This rod links the nut and the foot of an electric screw jack that levels a mobile machine.

Heights count from the lower end of the jack's body, with the machine on its stand. A bronze guide of 55 mm bore, 45 mm long, sits at that end; its lowest 5 mm hold a wiper. The foot offers a plug 38.94 mm across and 20 mm long, above a shoulder at −238 mm. The nut offers a spigot of the same diameter, 35 mm long, below a shoulder at +152 mm. A 30 mm lead screw comes down through the nut and ends at +20 mm.

Foot, nut and rod travel together, 230 mm up and 70 mm down from here. The foot bears 25 kN, with 7.5 kN sideways at its sole, 90 mm below its shoulder. When lifted, the 5 kg foot hangs on the rod. Expect rain, grit and cement slurry. Quantity: 20 a year.

The screw has to run inside, so the rod is a tube, 390 mm long between the two shoulders. A 37 mm bore leaves 3.5 mm round the screw. Both ends are bored to 39 mm, 38 mm deep, for plug and spigot.

Bending decides the wall. Fully out, the side force acts 403 mm below the guide's bearing: 7.5 kN × 403 mm / 12,900 mm³ = 234 MPa, and the thrust adds 19 MPa. C45 tube yields above 300 MPa.

The outside is hard chromed, because slurry would soon score or rust bare steel, and then ground to 54.92 mm, for 0.08 mm of play in the guide.

Thrust passes through the shoulders, and the side force through plug and spigot. The screws only have to carry the hanging weight of foot and rod, so one set screw at each end is enough, M4 at the foot and M6 at the nut. Their tapped holes lie 5 mm from the lower end and 20 mm from the upper.

The lower hole has to stay below the wiper. With the foot fully lifted, an M6 hole 12 mm from the end would span +1 to +7 mm, so its edge would cut the wiper and it would carry slurry into the guide. The M4 hole, 5 mm from the end, stops 1 mm below the wiper, and an M4 set screw still holds the 5 kg foot with ease.

CAD program (build123d, mm):

```python
"""Rear jack rod."""

import math
from build123d import *

PILOT_PLAY = 0.06  # a spigot is this much under its bore
TOP = Plane.XY
ASTERN = (1, 0, 0)


def facing(origin, way, x=None):
    """The plane at origin that looks along way."""
    return Plane(origin, x_dir=x or ((0, 1, 0) if abs(way[0]) > 0.99 else (1, 0, 0)), z_dir=way)


JACKS = {"Front": (224, 336, 130), "Rear": (328, 450, 230)}
JACK_ROD = 55
ROD_BORE = 39
FOOT_HIGH = 90
SET_SCREWS = 4, 6  # at the foot, where the hole stays below the wiper, and at the nut
CUT = Mode.SUBTRACT


def outline(points):
    """A face through corners (x, y) or (x, y, radius)."""
    turn = sum(a[0] * b[1] - b[0] * a[1] for a, b in zip(points, [*points[1:], points[0]]))
    with BuildSketch() as sketch:
        Polygon(*[p[:2] for p in (points if turn > 0 else points[::-1])], align=None)
        for radius in sorted({p[2] for p in points if len(p) > 2 and p[2]}):
            fillet([v for v in sketch.vertices() if any(p[2:] == (radius,) and math.dist(p[:2], (v.X, v.Y)) < 1e-5 for p in points)], radius)
    return sketch.face()


def disc(plane, d, z0, z1, mode=Mode.ADD, at=((0, 0),)):
    with BuildSketch(plane.offset(z0)) as sketch:
        with Locations(*at):
            Circle(d / 2)
    extrude(sketch.sketch, amount=z1 - z0, dir=plane.z_dir, mode=mode)


def broken(profile, edge):
    """The profile with a chamfer on each square outside corner."""
    turn = sum(a[0] * b[1] - b[0] * a[1] for a, b in zip(profile, [*profile[1:], profile[0]]))
    points = []
    for a, p, b in zip([profile[-1], *profile], profile, [*profile[1:], profile[0]]):
        u, v = Vector(a[0] - p[0], a[1] - p[1]), Vector(b[0] - p[0], b[1] - p[1])
        if len(p) == 2 and p[0] and abs(u.dot(v)) < 1e-6 and v.cross(u).Z * turn > 0 and min(u.length, v.length) > 2.2 * edge:
            points += [(p[0] + edge * w.X / w.length, p[1] + edge * w.Y / w.length) for w in (u, v)]
        else:
            points.append(p)
    return points


def revolved(profile, plane=TOP, edge=0, mode=Mode.ADD):
    """Revolves a profile of (radius, z) about the plane's normal."""
    section = Plane(plane.origin, x_dir=plane.x_dir, z_dir=-plane.y_dir) * outline(broken(profile, edge) if edge else profile)
    return revolve(section, Axis(plane.origin, plane.z_dir), mode=mode)


def nut_height(end):
    _, length, lift = JACKS[end]
    return length - 68 - lift


def set_screw_seats(end):
    """Where the set screws bear on the foot's plug and on the nut's."""
    return [facing(((ROD_BORE - PILOT_PLAY) / 2, 0, z), ASTERN) for z in (FOOT_HIGH - JACKS[end][0] + 5, nut_height(end) - 20)]


end = "Rear"

low, high, r, seat = FOOT_HIGH - JACKS[end][0], nut_height(end), JACK_ROD / 2 - 0.04, ROD_BORE / 2
with BuildPart() as rod:
    revolved([(seat, low), (r, low), (r, high), (seat, high), (seat, high - 38), (seat - 1, high - 40), (seat - 1, low + 40), (seat, low + 38)], edge=1)
    for at, d in zip(set_screw_seats(end), SET_SCREWS):
        disc(at, d, -2, 10, CUT)

result = rod.part
```
